- Job: the sounding membrane on each face of a lute's wooden frame. It must stay taut and not split between 30 and 80 % humidity.
- Frame, from the face's centre: arcs through x ±90 and z ±98.5, meeting at corners x ±78, z ±89. The outer rim is rounded to 2 mm. Behind it the walls bulge outward, by 10 mm at 47 mm depth.
- On the top wall the neck's housing begins about 21 mm behind the rim.
- Bridge: stands 64 mm below the centre and presses with up to 23 N.
- A plectrum strikes the face with the strings.
- Needed: 600 a year, two to an instrument.

Humidity rules out natural skin, which moves and can split, so this is polyester film, 0.35 mm thick. It is cut flat, 0.4 % too small, with four flaps. Clamps on the flaps pull it to size over the glued rim, both ways at once. With a Poisson's ratio of about 0.38, that gives 5,000 MPa × 0.004 × 0.35 mm / (1 − 0.38) = 11.3 N/mm. The flaps are ironed down onto the walls, and the clamps come off once the glue has set.

The finished skin follows the rim's 2 mm radius and the bulge behind it. Its margin is 19 mm deep, which stops 2 mm short of the neck's housing. The glue there carries the tension in shear at 11.3 / 19 = 0.59 MPa.

The model, in CadQuery:

```python
"""Skin. The origin is the middle of the frame, 47 mm behind the face's centre; the face looks toward -y."""

from math import sqrt
import cadquery as cq

FACE_W, FACE_H, CORNER_X, CORNER_Z, BULGE = 180, 197, 78, 89, 10
BODY_D = 94
MARGIN, RIM_R = 19, 2  # the skin is turned down over a rounded rim
SKIN = 0.35


def arc_radius(half_chord, rise):
    return (half_chord**2 + rise**2) / (2 * rise)


SIDE_R = arc_radius(CORNER_Z, FACE_W / 2 - CORNER_X)
END_R = arc_radius(CORNER_X, FACE_H / 2 - CORNER_Z)


def barrel(half, radius, bulge, out=0, depth=BODY_D):
    """All that lies behind a wall's face toward +x. The face is arched both ways, and moved out by `out`."""
    axis, over = half - radius, arc_radius(BODY_D / 2, bulge)
    rim = half + bulge - over + sqrt((over + out) ** 2 - depth**2 / 4)
    return (
        cq.Workplane("XY")
        .moveTo(rim, -depth / 2)
        .threePointArc((half + bulge + out, 0), (rim, depth / 2))
        .lineTo(axis, depth / 2)
        .lineTo(axis, -depth / 2)
        .close()
        .revolve(360, (axis, 0), (axis, 1))
        .rotate((axis, 0, 0), (axis, 1, 0), 180)
    )


def between_ends(shape, out):
    end = barrel(FACE_H / 2, END_R, BULGE, out, BODY_D + 16)
    return shape.intersect(end.rotate((0, 0, 0), (0, 1, 0), 90)).intersect(
        end.rotate((0, 0, 0), (0, 1, 0), -90)
    )


def drum(out=0):
    """The body as if solid, with its front rim rounded."""
    side = barrel(FACE_W / 2, SIDE_R, BULGE, out, BODY_D + 2 * out)
    body = side.intersect(side.rotate((0, 0, 0), (0, 1, 0), 180))
    return between_ends(body, out).faces("<Y").edges().fillet(RIM_R + out)


front = (
    cq.Workplane("XZ", origin=(0, MARGIN - BODY_D / 2, 0))
    .rect(2 * FACE_W, 2 * FACE_H)
    .extrude(BODY_D)
)

result = drum(SKIN).intersect(front).cut(drum())
```
